The withdrawable part of a 1600 A circuit breaker must stay earthed through a sliding contact while it moves 54 mm fore and aft. Design that contact; we need 3,000 a year.

Datum: the centre of an M10 earth bolt, on the inner face of the cradle's steel base. The bolt's head, 16 across flats, clamps your part there. This face ends 12.5 above the bolt; higher up, the cradle's side lies 3 further out. The breaker's flat steel side passes 13 mm inward from that face. Its lower edge is 40.5 above the bolt. Its rear edge comes from the front and stops 81 behind the bolt when disconnected, 135 when connected.

Keep clear of a gear sector: radius 120 about a point 104 behind and 147.5 above the bolt, reaching 2.3 inward from the face. A guide rail lies 62.5 above the bolt, and the base's bend starts 12 below it.

The earth path needs a section of at least 40 mm². Indoors, dusty, greased surroundings.

One piece has to be conductor and spring, so I choose CuCr1Zr: it conducts far better than bronze or steel and keeps its spring. It is laser-cut from 2.5 mm sheet, bent and silvered; 3,000 a year doesn't pay for a die.

A flat foot with an 11 mm hole goes under the bolt's head. From its upper end a finger 20 wide runs rearward, which gives 50 mm². It stands 41 to 61 above the bolt, so it meets the breaker's side just above the lower edge and passes 1.5 under the guide.

At its root the finger cranks inward by 5.5 and so passes the gear sector. A long slope follows, 6.2 mm in 35, which the breaker's rear edge climbs without catching. The crest lies 59 to 69 behind the bolt. The side still covers it at disconnected, where its edge stands at 81. The crest has to press on the side at 13 mm. A slope of 5 in 35 would put its face at exactly 13, where it only touches, without force. With 6.2 the free crest stands at 14.2, and the side springs it back by 1.2. The bent finger touches at the crest's front end, 47 behind the foot. Even if the foot didn't give at all, that would load the finger's root with 3 x 128,000 x 2.5 x 1.2 / (2 x 47²) = 260 MPa, within the hardened sheet's yield of 300 or more. The contact force is to be tested.

CAD program (CadQuery, mm):

```python
"""Earth wiper. 50 mm2, under the earth bolt's head. The breaker's cheek runs up the finger's long slope, and is earthed from before the disconnected position.
A crank at the finger's root clears the sector."""

from math import atan2, cos, degrees, radians, sin
import cadquery as cq

CLEAR = {3: 3.4, 4: 4.5, 5: 5.5, 6: 6.6, 8: 9, 10: 11}
SIDE_X = 166
BASE_T = 3
EARTH_T, EARTH_HALF, EARTH_FINGER, EARTH_CREST = 2.5, 12, (41, 61), (59, 69)  # the wiper, from the stud
EARTH_PRESS = 1.2  # the breaker's cheek springs the free crest back by so much
CASE_HALF = 147
CHEEK_T = 3
CHEEK_OUT = CASE_HALF + CHEEK_T


def polar(radius, angle, about=(0, 0)):
    return about[0] + radius * cos(radians(angle)), about[1] + radius * sin(radians(angle))


def bearing(p, q):
    return degrees(atan2(q[1] - p[1], q[0] - p[0])) % 360


def folded(line, t, r, z0, z1):
    """Sheet t thick along a middle line, from z0 to z1, with inside radius r at each bend."""
    ways = [bearing(p, q) for p, q in zip(line, line[1:])]
    corners, bends = [], []
    for side in (1, -1):
        row = []
        for p, a, b in zip(line, [ways[0], *ways], [*ways, ways[-1]]):
            bend = (b - a + 180) % 360 - 180
            corner = polar(t / 2 / cos(radians(bend / 2)), a + bend / 2 + side * 90, p)
            row.append(corner)
            if abs(bend) > 1e-6:
                bends.append((corner, r if bend * side > 0 else r + t))
        corners += row[::side]

    sheet = cq.Workplane("XY", origin=(0, 0, z0)).polyline(corners).close().extrude(z1 - z0)
    for (x, y), radius in bends:
        sheet = sheet.edges(cq.selectors.NearestToPointSelector((x, y, (z0 + z1) / 2))).fillet(radius)
    return sheet


h, (near, far) = EARTH_T / 2, EARTH_CREST
crest = SIDE_X - BASE_T - CHEEK_OUT - h + EARTH_PRESS
bottom, top = -11, EARTH_FINGER[1]

plate = (
    cq.Workplane("YZ")
    .moveTo(0, (bottom + top) / 2)
    .rect(2 * EARTH_HALF, top - bottom)
    .moveTo(0, 0)
    .circle(CLEAR[10] / 2)
    .extrude(EARTH_T)
    .edges("|X and <Z")
    .fillet(2)
    .edges("|X and >Z and <Y")
    .fillet(6)
)
finger = folded(
    [(h, EARTH_HALF), (h, EARTH_HALF + 3), (h + 5.5, EARTH_HALF + 12), (crest, near), (crest, far), (crest - 3, far + 12)],
    EARTH_T,
    2 * EARTH_T,
    *EARTH_FINGER,
)

result = plate.union(finger)
```
